The crane's hand control rides in a pocket on the lifter's handlebar. The pocket's back and sides exist already, as an upright steel channel. Design what closes it below and in front.

The channel is 76 mm wide outside and 72.2 mm inside. From its back face it reaches 66.1 mm forward, which leaves 64.2 mm of depth inside, and it is 129.1 mm high. Its lower front corners are bevelled by 2.2 mm. The whole pocket leans back by 7 degrees, so the control faces the operator.

The control is 65 mm wide and 55 mm deep. It is dropped in from above and stands on the bottom. It must not fall out forward, wherever it sits in the pocket, yet the operator should reach its buttons without lifting it out.

The lifter swings, gets knocked and gets wet. We build 300 a year.

Bottom and front are one strip of 1.9 mm steel sheet, laser-cut and folded once. The fold carries the corner where the control lands, and only the edges along the channel are left to weld. DC01 folds and welds easily, and powder coat protects it.

The strip is 76 mm wide, flush with the channel's sides. The floor is 68 mm deep, flush at the back. The front stands 131 mm high over the floor's underside and ends level with the channel's top. The inner bend radius of 2 mm fits within the channel's bevelled corners.

A slot 54 mm wide, open at the top, bares the buttons. It leaves a strip of 11 mm at each side. The control has 3.6 mm of play to either side; pushed right over, it is still held by 1.9 mm at the far strip. The slot stops 36 mm above the floor's underside, where the full width holds the control's foot.

The floor's edges are welded and the pocket leans back, so on a closed floor rain would gather along the back wall, nearly 8 mm deep before it reached the front (64.2 x tan 7°), and the control would stand in it. The floor therefore has two drain holes of 8 mm, centred 8 mm in front of the back edge and 31 mm to either side of the middle; the laser cuts them with the outline. So far out, the control's foot can't shut them both: in the middle of the pocket it reaches 32.5 mm to either side and leaves 2.5 mm of each hole open, and pushed right over it leaves 6.1 mm of the far one.

CAD program (FreeCAD, mm):

```python
"""Holder front."""

import math

import FreeCAD as App
import Part
from FreeCAD import Vector

SHEET = 1.9
HOLDER_W = 76
HOLDER_DEPTH = 68
HOLDER_H = 131
HOLDER_SLOT = 54
HOLDER_SILL = 36
HOOD_R = 2
HOLDER_DRAIN_D = 8
HOLDER_DRAIN_X = 31  # so far out that the control's foot can't shut both holes
HOLDER_DRAIN_Y = 8  # in front of the back edge, where the water gathers


def slab(w, h, r, depth, corner):
    """Plate in the XZ plane, depth thick along y, with its four corners rounded."""
    box = Part.makeBox(w, depth, h, corner)
    edges = [e for e in box.Edges if e.BoundBox.YLength > depth / 2]
    return box.makeFillet(r, edges)


def folded(depth, height, t, r, x0, x1):
    """Sheet of thickness t with a floor and a front wall, bent to the inner radius r."""
    outer = r + t
    cy, cz = outer - depth, outer  # centre of the bend

    def bend(radius):
        d = radius * math.sqrt(0.5)
        return Vector(x0, cy - d, cz - d)

    a = Vector(x0, 0, 0)
    b = Vector(x0, cy, 0)
    c = Vector(x0, -depth, cz)
    d = Vector(x0, -depth, height)
    e = Vector(x0, t - depth, height)
    f = Vector(x0, t - depth, cz)
    g = Vector(x0, cy, t)
    h = Vector(x0, 0, t)
    section = Part.Wire([
        Part.LineSegment(a, b).toShape(),
        Part.Arc(b, bend(outer), c).toShape(),
        Part.LineSegment(c, d).toShape(),
        Part.LineSegment(d, e).toShape(),
        Part.LineSegment(e, f).toShape(),
        Part.Arc(f, bend(r), g).toShape(),
        Part.LineSegment(g, h).toShape(),
        Part.LineSegment(h, a).toShape(),
    ])
    return Part.Face(section).extrude(Vector(x1 - x0, 0, 0))


t = SHEET
p = folded(HOLDER_DEPTH, HOLDER_H, t, HOOD_R, -HOLDER_W / 2, HOLDER_W / 2)
p = p.cut(slab(HOLDER_SLOT, HOLDER_H, 2, HOLDER_DEPTH, Vector(-HOLDER_SLOT / 2, -HOLDER_DEPTH, HOLDER_SILL)))
for side in (-1, 1):  # drain holes
    p = p.cut(Part.makeCylinder(HOLDER_DRAIN_D / 2, 3 * t, Vector(side * HOLDER_DRAIN_X, -HOLDER_DRAIN_Y, -t)))

result = p.removeSplitter()
Part.show(result)
```
